The upper plate of a drone's front bay. Datum: aircraft centre; x forward, y left. All but the grommet, the nose post and the electronics come in pairs at ±y.

- Posts and side frames below: M5 screws at (118, 150), (151, 150), (214, 126), (300, 37); 5 mm dowels at (128, 150), (162, 145), (203, 129), which stand up 2.8 mm, the last 0.5 mm of it chamfered.
- Side panels below: 2.9 mm tapping screws at (244, 100), (280, 62).
- Bulkhead: tabs 20 x 1.5 mm at (104, 60).
- Nose post: rises through the plate, 56 mm wide, x from 295 to 305. Behind it, at the plate's height, two M5 cap-screw heads stand out 5 mm at y = ±13.
- Rim of canopy and nose fairing above: through (102, 160), (146, 160), (227, 129), (305, 52). The canopy's part, behind x = 200, has a 1 mm seal lip outside it.
- Nose fairing: M3 screws from above at (256, 74).
- Canopy pillars: M4 at (216, 68), (264, 42).
- Electronics above: M3 screws at (128, 88), (192, 88), (129, -88), (191, -88), reached only from above. Leads pass an 18 mm grommet at (203, 0).
- Load: 2.15 kN in the plate's plane from each side arm, and 1.4 kN from the fore arm, through the nose post.
- 60 a year, outdoors.

The plate works as a flange: it takes the arms' push in its own plane and doubles as a deck. At 60 a year I laser-cut it from 6061-T6 and then drill, ream and tap it.

Two dowels at each shoulder share 2.15 kN. They bear over 2.3 mm of the plate's 3 mm, which presses on the holes with 93 MPa (1,075 / 11.5 mm²), about a third of what 6061-T6 yields at. The dowel holes are reamed to 5.03 mm; the M5 holes are 5.5 mm, because the screws only clamp. The nose post is the exception: it has no dowels up here, so its two screws must hold the fore arm's 1.4 kN. Friction gives about 1.2 kN (2 x 4 kN x 0.15), so at full thrust the post can shift by up to 0.5 mm until the screws bear on their holes, with 47 MPa. Slipping back and forth works screws loose, so the notch must change: beside the screw heads, from y = ±19 to ±28, the plate must reach forward to 0.1 mm from the post. The post then stops after 0.1 mm against 54 mm² of edge (2 x 9 x 3), with 26 MPa at most.

The edge runs 1 to 1.5 mm outside the rim at the sides and 2 mm at the rear, so the seal lip has metal under it. At the nose, the outline is notched for the post and the screw heads behind it.

Electronics and nose fairing are screwed into M3 threads tapped straight into the plate. Six turns of thread hold such light parts, and nobody has to reach a nut from below. Slots for the bulkhead have 0.4 mm of play.

The part in build123d (millimetres):

```python
"""Front top plate."""

from collections import namedtuple
from build123d import *

PITCH = {3: 0.5, 4: 0.7, 5: 0.8, 6: 1.0, 8: 1.25, 12: 1.25}  # ISO 261; M12 is fine, the others coarse
CLEAR = {3: 3.4, 4: 4.5, 5: 5.5, 6: 6.6}  # ISO 273 medium
CAP_HEAD = {3: (5.5, 3, 2.5), 4: (7, 4, 3), 5: (8.5, 5, 4), 6: (10, 6, 5), 8: (13, 8, 6)}  # ISO 4762: head, height, key
DOWEL_D = 5
DOWEL_SLIP = 0.03
Bay = namedtuple("Bay", "name turn splay top arm_z roll")
FRONT = Bay("Front", 0, 21, 622, 568, 10)
REAR = Bay("Rear", 180, 22.5, 667, 633, 0)
PLATE_T = 3
BAY_X, NOSE_X, HALF_W = 100, 305, 160
SHOULDER_AT, SHOULDER_W, NOSE_W, POST_T = (184, 142), 94, 90, 10
PLATE_LIP = 1.5
NOSE_SCREW_Y = 37
NOSE_TAB_W = 56
POST_DOWEL_Y, END_DOWEL_Y, FRAME_DOWEL_X, NOSE_LIP = 22, 15, 128, 2.5
FRAME_T = 20
FRAME_END = 135
CORBEL_X = 66
CORBEL_SCREW_X = 83
FRAME_Y = HALF_W - FRAME_T / 2
BULKHEAD_X, BULKHEAD_T, TAB_W, TAB_Y, TAB_PLAY = 103, 1.5, 20, (-60, 60), 0.4
CHEEK_DEPTH = 12
CHEEK_SCREW = 26
GROMMET_AT, GROMMET_D, LEAD_WAY_D = (119, 0), 18, 10
DECK_GROMMET_AT, RADAR_LEAD_AT, DRAIN_AT, DRAIN_D = (203, 0), (192, 112), (288, 22), 4
RIM_SEAL_LIP = (1, 3)
CANOPY = [(102, 160, 625), (146, 160, 625), (227, 129, 625), (305, 52, 625), (103, 156, 637), (170, 100, 740), (340, 56, 706), (344, 59, 688)]
PILLARS = {FRONT: ((216, 68, 100), (264, 42, 90)), REAR: ((143, 118, 20), (290, 36, 30))}  # x, y, height
TAIL_X = 328
TAIL_HALF = 62
TAIL_SCREW = (316, 32)
FAIRING_SCREW = (256, 74)
BATTERY_X = (110, 200)
BATTERY_W = 175
BATTERY_PLAY = 0.5
SOCKET_X = 232
SOCKET_SCREW_Y = 31
SOCKET_WAY = (20, 44)
GUIDE_T = 1.2
GUIDE_R = 2
GUIDE_SCREW_X = (138, 174)
GUIDE_SCREW_Y = 102
LATCHES = {"battery": (172, -106, 0), "tank": (114, -107, 90)}  # in the rear bay: x, y, turn
CLIP_X = 118
LEG_TOP = (130, 144)
LEG_SCREWS, LEG_BOLTS = [(x, 6) for x in (-21, 21)], [(x, -22) for x in (-17, 17)]
PUMP_AT = (168, 48)
PUMP_SCREWS = [(x, y) for x in (-26, 26) for y in (-30, 30)]
INLET_TEE_AT = (214, 0)
TEES = {FRONT: (221, -78), REAR: (218, 0)}
BOARD_X = 246
BOARD_SCREWS = [(x, y) for x in (-30, 30) for y in (-45, 45)]
BOXES = {"Power module": (160, 88, 54, 40, 16), "Receiver": (160, -88, 52, 42, 14), "Spray driver": (166, 0, 47, 34, 24)}
EAR_OUT = 5
Z = Vector(0, 0, 1)
SIDES = (1, -1)
CUT = Mode.SUBTRACT


def spot(place, *point):
    """A point of a placed frame."""
    return (place * Pos(*point)).position


def facing(at, way, x_dir=None):
    return Location(Plane(origin=at, x_dir=x_dir, z_dir=way))


def block(xs, ys, zs, r=0, mode=Mode.ADD):
    """A block between limits, its upright edges rounded."""
    prism([(xs[0], ys[0], r), (xs[1], ys[0], r), (xs[1], ys[1], r), (xs[0], ys[1], r)], zs, mode=mode)


def about(size, middle=0):
    return middle - size / 2, middle + size / 2


def rod(d, at, way, length, mode=Mode.ADD):
    with Locations(facing(at, way)):
        Cylinder(d / 2, length, align=(Align.CENTER, Align.CENTER, Align.MIN), mode=mode)


def outline(corners):
    """A sketch through corners (u, v) or (u, v, radius)."""
    with BuildSketch(mode=Mode.PRIVATE) as sketch:
        Polygon(*[c[:2] for c in corners], align=None)
        for u, v, r in (c for c in corners if len(c) > 2 and c[2]):
            fillet(sketch.vertices().sort_by_distance((u, v, 0))[0], r)
    return sketch.sketch


def prism(corners, span, plane=Plane.XY, mode=Mode.ADD):
    extrude(plane.offset(span[0]) * outline(corners), span[1] - span[0], dir=plane.z_dir, mode=mode)


def mirrored(half):
    """An outline from its half on +v."""
    return half + [(c[0], -c[1], *c[2:]) for c in half[::-1]]


Hole = namedtuple("Hole", "at along d depth kind", defaults=["drilled"])  # or "reamed", "dowel" (reamed, blind), "tapped" (blind), "tapped through"


def drill(holes):
    for h in holes:
        rod(h.d, h.at, h.along, h.depth, CUT)
        if h.kind == "tapped":
            rod(tap_drill(h.d), h.at, h.along, h.depth + 3 * PITCH[h.d], CUT)
        if h.kind == "dowel":
            rod(pilot := round(h.d - 0.2, 1), h.at, h.along, h.depth + 0.7, CUT)
            with Locations(facing(h.at, h.along) * Pos(0, 0, h.depth + 0.7 + 0.15 * pilot)):
                Cone(pilot / 2, 0, 0.3 * pilot, mode=CUT)


def tap_drill(d):
    return round(d - PITCH[d] + 0.01, 1)


def through(points, d, t, kind="drilled", z=0):
    """Holes down through a plate that lies on z."""
    return [Hole((x, y, z + t), -Z, d, t, kind) for x, y in points]


def both(points):
    return [(x, s * y) for x, y in points for s in SIDES]


def shoulder_frame(bay, side):
    """In the bay: on the shoulder post's outer face, x along the side arm."""
    return Pos(SHOULDER_AT[0], side * SHOULDER_AT[1], 0) * Rot(0, 0, side * (90 - bay.splay))


def cheek_frame(bay, side):
    """In the bay: the middle of the edge from shoulder to nose, y pointing in; and the edge's length."""
    a, b = spot(shoulder_frame(bay, side), 0, -side * SHOULDER_W / 2, 0), Vector(NOSE_X, side * NOSE_W / 2, 0)
    return facing((a + b) / 2, Z, (a - b) * side), (a - b).length


def shoulder_screws(bay):
    """On the post: its edge screws, placed by a screw that holds a landing leg under the bay."""
    at = spot(shoulder_frame(bay, 1).inverse(), LEG_TOP[0] + LEG_SCREWS[1][0], LEG_TOP[1] + LEG_SCREWS[1][1], 0)
    return [(at.X, at.Y), (at.X, -at.Y)]


def plan(place, points):
    return [tuple(spot(place, x, y, 0))[:2] for x, y in points]


def post_screws(bay, top):
    """In the bay: the M5 screws that bear directly on a plate."""
    inner, outer = plan(shoulder_frame(bay, 1), shoulder_screws(bay))
    return both([outer, (NOSE_X - POST_T / 2, NOSE_SCREW_Y)] + ([inner, (CLIP_X, FRAME_Y)] if top else [(CORBEL_SCREW_X, FRAME_Y)]))


POST_DOWELS = both([(-POST_T / 2, POST_DOWEL_Y)])
END_DOWELS = both([(-POST_T / 2, END_DOWEL_Y)])


def plate_dowels(bay, top):
    return both(plan(shoulder_frame(bay, 1), POST_DOWELS) + [(FRAME_DOWEL_X, FRAME_Y)]) + ([] if top else shifted(END_DOWELS, (NOSE_X, 0)))


def cheek_screws(bay):
    return both(plan(cheek_frame(bay, 1)[0], [(s * CHEEK_SCREW, CHEEK_DEPTH / 2) for s in SIDES]))


def box_screws(name):
    x, y, length = BOXES[name][:3]
    return [(x + s * (length / 2 + EAR_OUT), y) for s in SIDES]


def shifted(points, by):
    return [(by[0] + x, by[1] + y) for x, y in points]


def plate_outline(bay, top):
    notch = NOSE_TAB_W / 2 + 0.3
    if top and bay == FRONT:
        rim = [(x, y + RIM_SEAL_LIP[0] + 0.5, 2) for x, y in ((BAY_X, HALF_W), *(c[:2] for c in CANOPY[1:4]))]
        return mirrored(rim + [(NOSE_X, notch), (NOSE_X - POST_T - CAP_HEAD[5][1] - 1, notch, 2)])
    a, b = plan(shoulder_frame(bay, 1), [(PLATE_LIP, SHOULDER_W / 2), (PLATE_LIP, -SHOULDER_W / 2)])
    gusset = [(BAY_X, 93, 4), (CORBEL_X, 93 + BAY_X - CORBEL_X, 4), (CORBEL_X, HALF_W, 2)]
    nose = [(TAIL_X, TAIL_HALF, 3)] if top else [(NOSE_X + NOSE_LIP, NOSE_W / 2 - 1), (NOSE_X + NOSE_LIP, notch + 4), (NOSE_X, notch + 1.5)]
    return mirrored(([(BAY_X, HALF_W, 2)] if top else gusset) + [(FRAME_END, HALF_W), a, b] + nose)


def plate_holes(bay, top):
    """Holes that are drilled after cutting."""
    if top and bay == FRONT:
        tapped = box_screws("Power module") + box_screws("Receiver") + both([FAIRING_SCREW])
    elif top:
        tapped = both([(SOCKET_X, SOCKET_SCREW_Y)])
    elif bay == FRONT:
        tapped = box_screws("Spray driver") + both(shifted(PUMP_SCREWS, PUMP_AT)) + [TEES[bay]]
    else:
        tapped = both([(x, GUIDE_SCREW_Y) for x in GUIDE_SCREW_X]) + [TEES[bay]]
    standoffs = through(both([p[:2] for p in PILLARS[bay]]), CLEAR[4], PLATE_T) if top else through(shifted(BOARD_SCREWS, (BOARD_X, 0)), 4.2, PLATE_T)
    return through(tapped, 3, PLATE_T, "tapped through") + standoffs + through(plate_dowels(bay, top), DOWEL_D + DOWEL_SLIP, PLATE_T, "reamed")


bay = FRONT
top = True

thick = (0, PLATE_T)
with BuildPart() as plate:
    prism(plate_outline(bay, top), thick)
    for y in TAB_Y:
        block((BULKHEAD_X - TAB_PLAY, BULKHEAD_X + BULKHEAD_T + TAB_PLAY), about(TAB_W + 2 * TAB_PLAY, y), thick, mode=CUT)
    if bay == REAR:
        room = BATTERY_PLAY + (0 if top else GUIDE_T + 0.3)
        block((BATTERY_X[0] - BATTERY_PLAY, BATTERY_X[1] + room), about(BATTERY_W + 2 * room + (0 if top else 2 * GUIDE_R)), thick, 2, CUT)
    if bay == REAR and top:
        block(about(SOCKET_WAY[0], SOCKET_X + 1), about(SOCKET_WAY[1]), thick, 4, CUT)
        drill(through([at[:2] for at in LATCHES.values()], CLEAR[5], PLATE_T))
        drill(through(both([TAIL_SCREW]), CLEAR[3], PLATE_T))
    if bay == FRONT and top:
        drill(through([DECK_GROMMET_AT], GROMMET_D, PLATE_T))
    if bay == FRONT and not top:
        drill(through([GROMMET_AT], GROMMET_D, PLATE_T) + through([INLET_TEE_AT], CLEAR[4], PLATE_T))
    if bay == REAR and not top:
        drill(through([RADAR_LEAD_AT], LEAD_WAY_D, PLATE_T))
    if not top:
        drill(through(both([DRAIN_AT]), DRAIN_D, PLATE_T))
    drill(through(post_screws(bay, top) + ([] if top else both(shifted(LEG_SCREWS + LEG_BOLTS, LEG_TOP))), CLEAR[5], PLATE_T))
    drill(through(cheek_screws(bay), CLEAR[3], PLATE_T))
    drill(plate_holes(bay, top))

result = plate.part
```
